- Job: close round the wrist of a hand rehabilitation glove and carry its air manifold.
- Datum: middle of the rear edge; x toward the fingers, y toward the thumb.
- Wrist: fills a rounded section 56 mm wide and 43 mm high at x = 0.
- Hand panel: sewn on at x = 52. Its outside there is 74 by 57 mm, with 22 mm corners.
- The glove must open lengthwise on the palm side, in line with the hand panel's slit at y = -4.5.
- A flap 45 mm wide, centred on x = 32, covers most of that opening. Its hook tape must grip anywhere on the outside.
- The manifold's hook pad, 35 mm across, sits on the back at x = 35, y = 4, and comes off for service.
- Worn on bare skin, indoors.
- 6,000 a year.

The wrist widens toward the hand, so a straight strip would gape at one end. I cut the cuff as a fan, about 174 mm round at the rear and 214 at the front at mid-thickness, and roll it into shape. It curves one way only, so a steel-rule die makes it flat in one stroke, with no last.

The cloth is a foam laminate of 3 mm with a looped outside. The foam pads the skin, and the loops let flap and manifold grip without patches sewn to the cuff. With that wall the outside runs from 62 by 49 mm to the hand panel's 74 by 57, so the seam has no step outside.

One piece goes all the way round. Its two ends meet at the opening with a gap of about 1 mm near y = -4.5, which leads into the hand panel's slit. The flap closes over it.

The part in build123d (millimetres):

```python
"""Cuff, rolled to shape but not yet placed on the wrist.

Here x points toward the thumb, y toward the fingers along the palm side, which slopes 4.4 degrees, and z out of the palm.
The origin lies in the plane of the palm side's inner face, 21.4 under the middle of the wrist and 1.5 behind the rear edge.
"""

from functools import cache
from math import acos, atan2, cos, degrees, pi, radians, sin, tan
from build123d import *

CLOTH = 1.5
WRAP = 3
CUFF_L, CUFF_R = 52, 22  # length, outside radius of its corners
CUFF_EDGE, CUFF_FRONT = (31, 24.5), (37, 28.5)  # half width and half height at each end
CUFF_SLIT = 1
PITCH = 1.8
TIP_FOLDS, JOINT_FOLDS, LITTLE_FOLDS = 11, 10, 13  # the thumb and the short little finger have two bellows each, the others three
FOLD_END = 0.2
TIP_L, JOINT_L, LITTLE_L = (2 * FOLD_END + n * PITCH for n in (TIP_FOLDS, JOINT_FOLDS, LITTLE_FOLDS))
BOW = 38
BOW_PITCH = 2.1
BOW_FOLDS = 13
BOW_L = BOW_FOLDS * BOW_PITCH
BOW_R = BOW_L / radians(BOW)
ANCHOR_H = 9.5
CAP_L = 7
LINK_L = 16
INLET_L = 17
SINK = 0.2
NOSE = 13
STUD_X = 4.8
STUD_W = 2.8
STUD_Y = 4.4
SLOT_X, SLOT_W = STUD_X + 1, STUD_W + 0.8  # their round-ended slots in the cloth
GRIPPED = CLOTH - SINK  # the cloth under a foot
CROWN, FINGER_W = 6.5, 21
AXIS_Z = CROWN - SINK + ANCHOR_H  # of the bellows
LINK_1 = 10.5
LINK_2 = LINK_1 + LINK_L + JOINT_L
BACK_START, BACK_R = 1, 3  # a back's rear edge and its corners
TIP, LITTLE_TIP = (cap + CAP_L / 2 + NOSE + GRIPPED for cap in (LINK_2 + LINK_L + TIP_L, LINK_1 + LINK_L + LITTLE_L))
DOME = 21
POCKET_L, LITTLE_POCKET_L = 74, 50
FLARE = 8  # how far the index finger's back widens toward the thumb
FINGERS = {"index": ((127, 25, 5.5), 7, 23, 2), "middle": ((132, 2.5, 4.5), 4, 23, 1), "ring": ((125.5, -18, 3), -2.5, 21.5, 17), "little": ((120, -43.5, -2), -14, 18.5, 13)}  # place, spread, lift, roll
THUMB_AT, THUMB_TURN = (64, 43, -13.5), (53, -8, -73)  # spread, lift, roll


def steps(a, b, count):
    return [a + (b - a) * k / count for k in range(count + 1)]


def turned(at, spread, lift, roll=0):
    return Pos(at) * Rot(0, 0, spread) * Rot(0, -lift, 0) * Rot(roll, 0, 0)


def spot(place, *point):
    return (place * Pos(*point)).position


def way(place, *direction):
    return spot(place, *direction) - place.position


def bow(run):
    """The place `run` along the knuckle bellows' curve, back from its first fold."""
    return Pos(-FOLD_END, 0, BOW_R) * Rot(0, degrees(run / BOW_R), 0) * Pos(0, 0, -BOW_R)


FAR = 200  # beyond any piece
LONG = ("index", "middle", "ring")
DIGITS = (*FINGERS, "thumb")
FLARE_Y, FLARE_Z = ((front - edge) / CUFF_L for edge, front in zip(CUFF_EDGE, CUFF_FRONT))
FRAME = {name: turned(*finger) for name, finger in FINGERS.items()}
FINGER_INLET = Pos(LINK_1, 0, AXIS_Z) * bow(BOW_L) * Pos(-FOLD_END - INLET_L, 0, -ANCHOR_H)
THUMB = turned(THUMB_AT, *THUMB_TURN)
INLET = {name: frame * FINGER_INLET for name, frame in FRAME.items()} | {"thumb": THUMB}
FIRST_LINK = {name: frame * Pos(LINK_1, 0, CROWN - SINK) for name, frame in FRAME.items()} | {"thumb": THUMB * Pos(INLET_L + JOINT_L, 0, 0)}
LAST_LINK = {name: place * Pos((LINK_2 - LINK_1) * (name in LONG), 0, 0) for name, place in FIRST_LINK.items()}
CAP = {name: place * Pos(LINK_L + (LITTLE_L if name == "little" else TIP_L), 0, 0) for name, place in LAST_LINK.items()}
FEET = {name: [INLET[name] * Pos(INLET_L / 2, 0, 0), *(link * Pos(LINK_L / 2, 0, 0) for link in (FIRST_LINK[name], LAST_LINK[name])[:1 + (name in LONG)]), CAP[name] * Pos(CAP_L / 2, 0, 0)] for name in DIGITS}
BACK_END = dict.fromkeys(LONG, TIP) | {"little": LITTLE_TIP}
POCKET_START = dict.fromkeys(LONG, TIP - POCKET_L) | {"little": LITTLE_TIP - LITTLE_POCKET_L}


class Blank:
    """A flat blank of thickness t on a plane. Its two ends are rolled down, each onto one plane after another."""

    def __init__(self, plane, t):
        self.place, self.t, self.ends = Location(plane), t, {1: [], -1: []}

    def allowance(self, angle, radius):
        return radians(angle) * (radius + self.t / 2)

    def bent(self, line, angle, radius, share=1.0):
        return line * Pos(0, 0, -radius) * Rot(0, angle * share, 0) * Pos(-share * self.allowance(angle, radius), 0, radius) * line.inverse()

    def facet(self, end, count):
        place = Location()
        for bend in self.ends[end][:count]:
            place *= self.bent(*bend)
        return place

    def flat(self, point, end=1, count=0):
        """Where a point on the facet after `count` bends lies in the blank."""
        p = spot((self.place * self.facet(end, count)).inverse(), point)
        return Vector(p.X, p.Y)

    def roll(self, end, plane, radius):
        back = (self.place * self.facet(end, len(self.ends[end]))).inverse()
        origin, normal = spot(back, plane.origin), way(back, plane.z_dir)
        angle, across = degrees(acos(normal.Z)), Vector(normal.X, normal.Y)
        start = origin.dot(normal) / across.length - radius * tan(radians(angle / 2))
        self.ends[end].append((Rot(0, 0, degrees(atan2(normal.Y, normal.X))) * Pos(start, 0, 0), angle, radius))
        return self

    def at(self, point, height=0):
        """Where a point of the blank comes to lie, at that height over its underside."""
        place = Location()
        for bends in self.ends.values():
            for line, angle, radius in bends:
                past = spot(line.inverse(), point).X
                if past <= 0:
                    break
                place *= self.bent(line, angle, radius, min(past / self.allowance(angle, radius), 1))
        return spot(place, point.X, point.Y, height)

    def rulings(self, end, count=6):
        """For each roll of that end: where lines along it lie in the blank, and what takes each to its place."""
        return [[(line * Pos(f * self.allowance(angle, radius), 0, 0), self.facet(end, k) * self.bent(line, angle, radius, f)) for f in steps(0, 1, count)] for k, (line, angle, radius) in enumerate(self.ends[end])]

    def wrapped(self, outline):
        """The blank of that outline, as it lies: its flats, and its rolls between them."""
        beyond = lambda line: line * Face.make_rect(2 * FAR, 4 * FAR, Plane((FAR, 0, 0)))
        base, lengths = outline, []
        for end in self.ends:
            rolls = self.rulings(end, 18)
            for roll, ahead in zip(rolls, [*rolls[1:], None]):
                spans = [(moved * line, [v.Y for v in (line.inverse() * outline & Edge.make_line((0, -FAR), (0, FAR))).vertices()]) for line, moved in roll]
                lengths.append(Solid.make_loft([place * Wire.make_polygon([(0, min(y), 0), (0, max(y), 0), (0, max(y), self.t), (0, min(y), self.t)]) for place, y in spans]))
                flat = outline & beyond(roll[-1][0])
                lengths += [roll[-1][1] * Solid.extrude(face, (0, 0, self.t)) for face in (flat - beyond(ahead[0][0]) if ahead else flat).faces()]
            base = base - beyond(rolls[0][0][0]) if rolls else base
        with BuildPart() as cloth:
            extrude(base, self.t, (0, 0, 1))
            add(lengths)
        return cloth.part

    def piece(self, grid):
        """grid: rows of points that cover the blank's outline, from one end to the other."""
        under, over = ([Edge.make_spline([self.at(p, h) for p in row], parameters=steps(0, 1, len(row) - 1)) for row in grid] for h in (0, self.t))
        faces = [Face.make_surface_from_curves(under[k], over[k]) for k in (0, -1)]
        for k in range(0, len(grid) - 1, 8):
            sides = [Shell.make_loft([Wire([rung]) for rung in rungs[k:k + 9]]).face() for rungs in (under, over)]
            for f in (0, 1):
                rims = [min(side.edges(), key=lambda e: e.distance_to(rungs[k + 4] @ f)) for side, rungs in zip(sides, (under, over))]
                faces.append(Face.make_surface_from_curves(*rims))
            faces += sides
        with BuildPart() as cloth:
            add(Solid(Shell(faces)).fix())
        return cloth.part


def wrist_side(quarter, lift):
    """A flat of the cuff, lifted off it: 0 the palm side, 1 the thumb side, 2 the back, -1 the little finger's side."""
    y, z = round(sin(quarter * pi / 2)), -round(cos(quarter * pi / 2))
    normal = Vector(-FLARE_Y if y else -FLARE_Z, y, z).normalized()
    core = Vector(0, y * (CUFF_EDGE[0] - CUFF_R), z * (CUFF_EDGE[1] - CUFF_R))
    return Plane(core + normal * (CUFF_R + lift), x_dir=(0, -z, y), z_dir=normal)


def round_wrist(lift, t, thumbward, backward):
    blank = Blank(wrist_side(0, lift), t)
    for end, count in ((1, thumbward), (-1, backward)):
        for k in range(1, count + 1):
            blank.roll(end, wrist_side(end * k, lift), CUFF_R + lift)
    return blank


def girth(lift):
    return 4 * (sum(CUFF_EDGE) - 2 * CUFF_R) + 2 * pi * (CUFF_R + lift)


def on_wrist(blank, lift, run, x):
    """The point of a wrist blank that lies `run` round the cuff's edge from the middle of the palm side, and x up the hand."""
    fan = 4 * (FLARE_Y + FLARE_Z)
    apex, angle = girth(lift + blank.t / 2) / fan, run / girth(0) * fan
    radius = apex + x
    for _ in range(3):
        point = Vector(radius * sin(angle), radius * cos(angle) - apex)
        radius += x - spot(blank.place, blank.at(point)).X
    return point


def cuff_band(lift, t, x0, x1):
    blank = round_wrist(lift, t, 4, 0)
    return blank, [[on_wrist(blank, lift, run, x) for x in steps(x0, x1, 4)] for run in steps(-4, girth(0) - 4 - CUFF_SLIT, 72)]


@cache
def cuff_blank():
    return cuff_band(-WRAP, WRAP, 0.3, CUFF_L + 0.2)


def punched(outline, places):
    """A flat outline with the two slots for a plate's studs at each of those x."""
    with BuildSketch() as cut:
        add(outline)
        with Locations([(x, 0) for x in places]), GridLocations(0, 2 * STUD_Y, 1, 2):
            SlotOverall(SLOT_X, SLOT_W, mode=Mode.SUBTRACT)
    return cut.face()


def back_outline(name):
    """A finger's back, in one piece from the knuckle to the round tip."""
    half, start, dome = FINGER_W / 2, POCKET_START[name], BACK_END[name] - DOME
    with BuildSketch() as cut:
        with Locations((BACK_START, 0)):
            Rectangle(dome - BACK_START, FINGER_W, align=(Align.MIN, Align.CENTER))
        with Locations((dome, 0)):
            Ellipse(DOME, half)
        if name == "index":
            with BuildLine():
                ThreePointArc((start + 2, half), ((start + BACK_START) / 2, half + 0.7 * FLARE), (BACK_START, half + FLARE))
                Polyline((BACK_START, half + FLARE), (BACK_START, half), (start + 2, half))
            make_face()
        fillet(cut.vertices().group_by(Axis.X)[0], BACK_R)
    return punched(cut.face(), [spot(FRAME[name].inverse(), foot.position).X for foot in FEET[name][1:]])


def finger_back(name):
    with BuildPart() as back:
        extrude(back_outline(name), CLOTH, (0, 0, 1))
    return back.part


def make_finger_back():
    return finger_back("middle")


back = make_finger_back()
cut = cuff_blank()

blank, grid = cut

result = blank.piece(grid)
```
